Each wheel axle of a throwable robot needs a housing that carries its two bearings and its seal through the plastic side wall. Taking the wall's outer face as zero and outward as plus, a 15 x 24 x 5 bearing lies at -6.5 to -1.5, a 15 x 28 x 7 bearing at +10.5 to +17.5, and a 20 x 28 x 4 lip seal at +17.8 to +21.8. A wave washer, 27.6 x 23 and 1.4 high, preloads the larger bearing from inside. The wall is at least 6.5 mm thick there, and has a 30 mm bore and four M3 inserts at ±13.8 by ±13.8. The wheel turns around the housing with a 37.4 mm bore, which begins at +4.5, and puts 1600 N on it at +19 in a fall. An end knock moves the axle inward; a 19.2 mm collar on it, whose face rests at +2.3, must then find a stop, while its 16.8 mm neck passes through. Water and grit are outside; 2,000 a year.

The load lies outside both bearings, so the outer seat takes 1600 x 23/18 = 2040 N and the inner one 440 N. I turn the housing from 7075 aluminium, with both seats to H7 and a position tolerance of 0.02 mm. That needs care, as they are cut in two chuckings.

One 28 mm bore holds the larger bearing and the seal. The barrel is 32 mm outside, which leaves 2 mm of wall and 2.7 mm to the turning wheel.

Between the seats stands a web 2.8 mm thick with a 17.2 mm hole. The neck passes through it, and the collar meets it after 0.3 mm, so a knock goes into the web and not through the balls.

The 29.96 mm spigot centres the housing in the wall and has a groove for a 1.5 mm O-ring. The 3 mm flange is milled to a 36 mm square and countersunk for the four screws, whose heads just clear the barrel.

The model, in CadQuery:

```python
"""Bearing carrier. z is the distance from the robot's middle and points outward; the wall's outer face lies at z = 66."""

import cadquery as cq

SIDES = (1, -1)
M3_HOLE = 3.4
M3_SINK = 6.72
PAD_X = 66
SPIGOT_D = 30
CARRIER_BOLT = 13.8
GROOVE_W = 2
FIT = 0.04
RING_PLAY = 0.01
INNER_BEARING_X, BEARING_D, BEARING_W = 59.5, 24, 5  # 6802
OUTER_BEARING_X = 76.5
OUTER_BEARING_D = 28
WAVE_H = 1.4
WEB_X = (65.2, 68)
WEB_BORE = 17.2
CARRIER_END, CARRIER_D, CARRIER_BORE, WAVE_SEAT_D, CARRIER_FLANGE_D, CARRIER_SQUARE, CARRIER_FLANGE_T = 88.2, 32, 21.5, 22.5, 48, 36, 3
SPIGOT_RING_X, SPIGOT_ROOT_D = 63, 27.6
CARRIER_BOLTS = [(s * CARRIER_BOLT, t * CARRIER_BOLT) for s in SIDES for t in SIDES]


def turned(*profile):
    """A body of revolution about z through (diameter, z) points."""
    return cq.Workplane("XZ").polyline([(d / 2, z) for d, z in profile]).close().revolve(360, (0, 0), (0, 1))


CARRIER_SKIN = [(SPIGOT_D - 1.6, INNER_BEARING_X), (SPIGOT_D - FIT, INNER_BEARING_X + 1.2), (SPIGOT_D - FIT, SPIGOT_RING_X - GROOVE_W / 2), (SPIGOT_ROOT_D, SPIGOT_RING_X - GROOVE_W / 2),
                (SPIGOT_ROOT_D, SPIGOT_RING_X + GROOVE_W / 2), (SPIGOT_D - FIT, SPIGOT_RING_X + GROOVE_W / 2), (SPIGOT_D - FIT, PAD_X), (CARRIER_FLANGE_D, PAD_X),
                (CARRIER_FLANGE_D, PAD_X + CARRIER_FLANGE_T), (CARRIER_D, PAD_X + CARRIER_FLANGE_T), (CARRIER_D, CARRIER_END - 0.4), (CARRIER_D - 0.8, CARRIER_END)]
OUTER_SEAT = [(OUTER_BEARING_D + 0.8, CARRIER_END), (OUTER_BEARING_D + RING_PLAY, CARRIER_END - 0.7), (OUTER_BEARING_D + RING_PLAY, OUTER_BEARING_X - WAVE_H), (WAVE_SEAT_D, OUTER_BEARING_X - WAVE_H),
              (WAVE_SEAT_D, WEB_X[1]), (WEB_BORE, WEB_X[1])]
INNER_SEAT = [(BEARING_D + 0.8, INNER_BEARING_X), (BEARING_D + RING_PLAY, INNER_BEARING_X + 0.4), (BEARING_D + RING_PLAY, INNER_BEARING_X + BEARING_W), (CARRIER_BORE, INNER_BEARING_X + BEARING_W),
              (CARRIER_BORE, WEB_X[0]), (WEB_BORE, WEB_X[0])]

body = turned(*CARRIER_SKIN, *OUTER_SEAT, *INNER_SEAT[::-1])
carrier = (
    body
    .intersect(cq.Workplane("XY").box(CARRIER_SQUARE, CARRIER_SQUARE, CARRIER_END + 1, centered=(True, True, False)))
    .copyWorkplane(cq.Workplane("XY", origin=(0, 0, PAD_X + CARRIER_FLANGE_T)))
    .pushPoints(CARRIER_BOLTS)
    .cskHole(M3_HOLE, M3_SINK, 90, depth=CARRIER_FLANGE_T)
)

result = carrier
```
